- Raises a small cross-line laser above the roof of a print head, so that it can mark the picture's origin on the wall.
- Datum: the roof's upper face, on the post's axis.
- The roof is 1.5 mm aluminium sheet with a 4.5 mm hole.
- An M4 screw, 45 mm long, comes up from under the roof through the post and needs at least 5 mm of thread in the laser's holder above.
- The holder rests on the post and is swivelled by hand before the screw is tightened. Its underside must stay above neighbours up to 36 mm high.
- Laser and holder are light, but hands will knock them.
- One per machine, 300 a year.

Height is settled from both ends. The holder must clear 36 mm, and the screw has 45 - 1.5 - 5 = 38.5 mm to spare for the post. So it is 38 mm high.

One through screw clamps roof, post and holder together, which means the post needs only a plain 4.5 mm hole and no thread. The shank is 10 mm in diameter, leaving 2.75 mm of wall round the screw.

A knock at the top tries to dent the thin roof at the post's edge. A foot 22 mm across and 3 mm thick moves that edge from 5 to 11 mm off the axis and so more than halves the force there.

Every surface is round about one axis, so it is turned from 6061-T6 bar, drilled and parted off.

The part in build123d (millimetres):

```python
"""Laser post. Its foot spreads a knock over the roof."""

from build123d import *

UP = (0, 0, 1)
ORIGIN = [(0, 0, 0)]
CLEAR = {3: 3.4, 4: 4.5, 5: 5.5, 6: 6.6, 8: 9}
LASER_POST_D = 10
LASER_POST_H = 38
LASER_FOOT = (22, 3)


def seat(at, out, along=None):
    """The place at a point whose z looks along out."""
    return Location(Plane(origin=at, z_dir=out, x_dir=along))


def rods(points, way, d, length, mode=Mode.ADD):
    with Locations(*[seat(at, way) for at in points]):
        Cylinder(d / 2, length, align=(Align.CENTER, Align.CENTER, Align.MIN), mode=mode)


def bores(points, way, d, depth):
    rods(points, way, d, depth, Mode.SUBTRACT)


with BuildPart() as post:
    rods(ORIGIN, UP, LASER_POST_D, LASER_POST_H)
    rods(ORIGIN, UP, *LASER_FOOT)
    bores(ORIGIN, UP, CLEAR[4], LASER_POST_H)

result = post.part
```
